A fishing reel sounds a clicker when a fish takes line from a rod left in its holder. This is the wheel on the spool shaft that a sprung pawl rattles over, in either direction. Heights are from the shaft bearing's inner face, toward the spool.

- Shaft: knurled, 6.56 mm across, from 0.3 to 3.9 mm, then a shoulder of 7.5 mm.
- The bearing's outer ring stands still and must not be touched.
- Pawl: steel, from 0.75 to 2.25 mm high, with a nose of 0.7 mm radius. Its tip lies 10.5 mm from the axis when on and 13.5 when off.
- A fixed pad begins 12.4 mm from the axis.
- The clicker holds about 1.5 N of line at 30 mm radius, so about 4 N on a tooth.
- Damp, salty, greased; must not rust or wear the pawl.
- 30,000 a year.

At 4 N a tooth, plastic is strong enough, and acetal slides well on steel, takes up little water and can't rust. One moulding gives teeth and bore with no further work.

The wheel is 23 mm across the tips. The pawl's nose therefore reaches 1 mm into the teeth when on and clears them by 2 mm when off, and the fixed pad is 0.9 mm away. There are 14 teeth, the same on both flanks because the spool turns both ways. The valleys go down to about 9.5 mm radius, 1 mm below the nose, so it rides on the flanks and doesn't bottom. Tips and valleys have a 0.5 mm radius, which suits the mould and the pawl.

It is 3.5 mm wide: against the shaft's shoulder it stays 0.4 mm off the bearing and covers the whole thickness of the pawl. The plain 6.5 mm bore is pressed on the 6.56 mm knurl, which bites into the plastic.

The model, in OpenSCAD:

```openscad
// Click wheel. z = 0 is its face toward the bearing, at 0.4 mm in the brief's heights.

$fn = 96;

WHEEL_R = 11.5;
WHEEL_ROOT = 9.3;
WHEEL_TEETH = 14;
WHEEL_BORE = 6.5;
WHEEL_W = 3.5;
FILLET = 0.5;

function polar(r, angle) = [r * cos(angle), r * sin(angle)];

pitch = 360 / WHEEL_TEETH;
corners = [for (k = [0 : WHEEL_TEETH - 1], c = [[WHEEL_R + 0.35, 0], [WHEEL_ROOT, 0.5]])
    polar(c[0], pitch * (k + c[1]))];

// Rounds the tips first, then the roots.
module rounded(r) {
    offset(r = -r) offset(delta = r)
        offset(r = r) offset(delta = -r)
            children();
}

linear_extrude(height = WHEEL_W)
    difference() {
        rounded(FILLET) polygon(corners);
        circle(d = WHEEL_BORE);
    }
```
